Bottom plate of a turntable's pickup arm, bonded under a 0.4 mm circuit board. Weight far from the pivot harms the sound.

Origin on the pivot axis, cartridge toward −y, in mm.

- Pivot: a 9 mm spring stands on the axis; the arm tilts up to 8° round it.
- Ferrules 2.5 across and 1.5 long hang from the board at (±16.5, 0) and must stay free.
- A flat cable, 6 wide, leaves downward at (4.5, −23.5).
- Rivets, 2.4: (0, −29), (7.5, −126), (0, −192).
- Latch pin, 2: (11, −49).
- A 12 mm weight is clamped underneath by an M3 screw, which slides along x = −3 from y = −47 to −121.
- A lift pad pushes up at 32 to 38 radius.
- Solder lands at y = −199.5 stay open.
- A counterweight comes forward to y = 28.
- Bending at the pivot: 65 Nmm.
- 400 yearly.

Low weight and a flat bonding face matter most, so the plate is 3 mm acrylic, laser-cut. Only the latch pin's 2.1 mm hole is drilled, for its fit.

It runs from y = 26, just clear of the counterweight, to y = −197, short of the solder lands. A 44 mm round boss surrounds the pivot. Its 13 mm hole leaves 2 mm round the spring for tilting, and 3 mm holes leave the ferrules free. The weakest section is beside the cable's 10 x 5 mm slot, where 14 mm of width is left. If this plate took all 65 Nmm there alone, it would see 65 / 21 = 3.1 MPa.

Forward of the boss the beam has a shoulder at y = −47, where it is 36 mm wide, and tapers from there to about 20 mm at its end. A 3.2 mm slot guides the sliding weight's screw, and a tapered window beside it saves 1.5 g. The underside is unbroken where the lift pad touches it.

The model, in CadQuery:

```python
"""Lower beam."""

import cadquery as cq

PIN_HOLE = 2.1
THREAD_X = 16.5
FERRULE_ROOM = 3
RIBBON_W = 6
RIBBON_LAND = (4.5, -23.5)
BEAM_T = 3
NECK = 12
NOSE = 9.5
BOSS_R = 22
HUB_HOLE = 13
UNDER_END = -197
UNDER_TAIL = 26
FINE_SLOT, FINE_X, SLOT_W = (-121, -47), -3, 3.2
RIVETS, RIVET_HOLE = [(0, -29), (7.5, -126), (0, -192)], 2.6
LATCH_PIN = (11, -49)


def rounded(*corners):
    """A plate from (x, y, corner radius)."""
    plate = cq.Workplane("XY").polyline([c[:2] for c in corners]).close().extrude(BEAM_T)
    for x, y, r in corners:
        if r:
            corner = cq.selectors.NearestToPointSelector((x, y, BEAM_T / 2))
            plate = plate.edges("|Z").edges(corner).fillet(r)
    return plate


THREADS = [(-THREAD_X, 0), (THREAD_X, 0)]

tail = [(NECK, UNDER_TAIL, 1), (-NECK, UNDER_TAIL, 1)]
head = [(-NECK + (NECK - NOSE) * (UNDER_END + 30) / -208, UNDER_END, 1), (NOSE, UNDER_END, 1)]
window = rounded((7, -53, 1.5), (7, -120, 1), (10, -120, 1), (17, -56, 1.5))

beam = (
    rounded(*tail, (-NECK, -30, 0), *head, (NOSE, -180, 0), (24, -47, 2), (NECK, -47, 3))
    .union(cq.Workplane("XY").circle(BOSS_R).extrude(BEAM_T))
    .edges("|Z")
    .edges(cq.selectors.BoxSelector((-NECK - 1, -BOSS_R, 0), (NECK + 1, 0, BEAM_T)))
    .fillet(12)
    .edges("|Z")
    .edges(cq.selectors.BoxSelector((-NECK - 1, 0, 0), (NECK + 1, BOSS_R, BEAM_T)))
    .fillet(8)
    .cut(window)
)

beam = (
    beam.pushPoints([(0, 0)])
    .circle(HUB_HOLE / 2)
    .cutBlind(BEAM_T)
    .pushPoints([(FINE_X, sum(FINE_SLOT) / 2)])
    .slot2D(FINE_SLOT[1] - FINE_SLOT[0] + SLOT_W, SLOT_W, 90)
    .cutBlind(BEAM_T)
    .pushPoints(THREADS)
    .circle(FERRULE_ROOM / 2)
    .cutBlind(BEAM_T)
    .pushPoints(RIVETS)
    .circle(RIVET_HOLE / 2)
    .cutBlind(BEAM_T)
    .pushPoints([LATCH_PIN])
    .circle(PIN_HOLE / 2)
    .cutBlind(BEAM_T)
    .pushPoints([RIBBON_LAND])  # the ribbon leaves here
    .slot2D(RIBBON_W + 4, 5)
    .cutBlind(BEAM_T)
)

result = beam
```
